- Finishes the lower end of a soil tube, where dry abrasive soil drops into a sieve. It covers the pipe's sawn edge and takes knocks against the sieve.
- Pipe: PVC, 114.3 outside, 107.9 inside. Datum: its sawn end; plus runs up the pipe.
- Inside: a round gate turns about an axis at +58 and, when open, reaches down to about +4. The bore must stay clear for it and for the soil.
- Outside: a servo's mount begins at +19.
- The tube slopes at 24° and is shaken by a vibrator, so the piece must not work loose.
- Quantity: 2 a year.

Soil must leave without meeting a step, so the bore is the pipe's own 107.9 mm all the way. A ring printed in PA12 powder gives that, with the socket and its seats made in one go.

The ring is 128 mm outside and 20 long. Its first 4 mm stand beyond the pipe and cover the sawn edge. The other 16 form a socket of 114.8 mm, which slips over the pipe with 0.25 mm all round and ends 3 mm short of the servo's mount. The wall there is 6.6 mm thick, enough to take knocks. Both ends are chamfered by 1.5 mm.

Vibration rules out a mere push fit. Three 4 mm blind rivets hold the ring, 8 mm up the pipe. Each head sits in a 10 mm flat recess, below the ring's outside, where the sieve cannot catch it. Their blind ends do stand about 5 mm into the bore, which must stay clear for the soil: as drawn, the ring misses that need. Three countersunk thread-forming screws, 3.5 x 9.5, must take the rivets' place, driven outward from inside the pipe. The pipe's holes are countersunk from within, so that the heads lie flush with the bore. The ring gets 2.7 mm pilot holes instead of its rivet holes and recesses; the screws bite in about 6 mm of its wall and end about 0.5 mm short of its outside.

CAD program (CadQuery, mm):

```python
"""Outlet rim. x runs up the pipe from the ring's lower face; the pipe's sawn end, the brief's datum, lies at x = 4."""

import math
import cadquery as cq

TUBE_D, TUBE_WALL, TUBE_ENDS = 114.3, 3.2, (4, 726)  # 4 inch pipe
TUBE_R, SOCKET_R = TUBE_D / 2, TUBE_D / 2 + 0.25
RIM_D, RIM_L = 128, 20
RIVET_D, RIVET_HOLE, RIVET_GRIP = 4, 4.1, 7.7


def round_tube(angle):
    """The way out of the tube, so many degrees from its top toward the right side."""
    return cq.Vector(0, -math.sin(math.radians(angle)), math.cos(math.radians(angle)))


RIM_RIVETS = [(RIM_L - 2 * RIVET_D, a) for a in (50, 130, 230)]
RIVET_SEAT_R = TUBE_R - TUBE_WALL + RIVET_GRIP


def rivet_holes(body, spots):
    for x, angle in spots:
        way = round_tube(angle)
        seat = cq.Plane(origin=cq.Vector(x, 0, 0) + way * RIVET_SEAT_R, xDir=(1, 0, 0), normal=way)
        body = body.cut(cq.Workplane(seat).circle(10 / 2).extrude(4))
        body = body.cut(cq.Workplane(seat).circle((RIVET_HOLE + 0.2) / 2).extrude(-RIVET_GRIP))
    return body


def tube_body(radius, start, end):
    return cq.Workplane("YZ", origin=(start, 0, 0)).circle(radius).extrude(end - start)


rim = (
    tube_body(RIM_D / 2, 0, RIM_L)
    .edges("%CIRCLE")
    .chamfer(1.5)
    .cut(tube_body(SOCKET_R, TUBE_ENDS[0], RIM_L))
    .cut(tube_body(TUBE_R - TUBE_WALL, 0, RIM_L))
)
rim = rivet_holes(rim, RIM_RIVETS)

result = rim
```
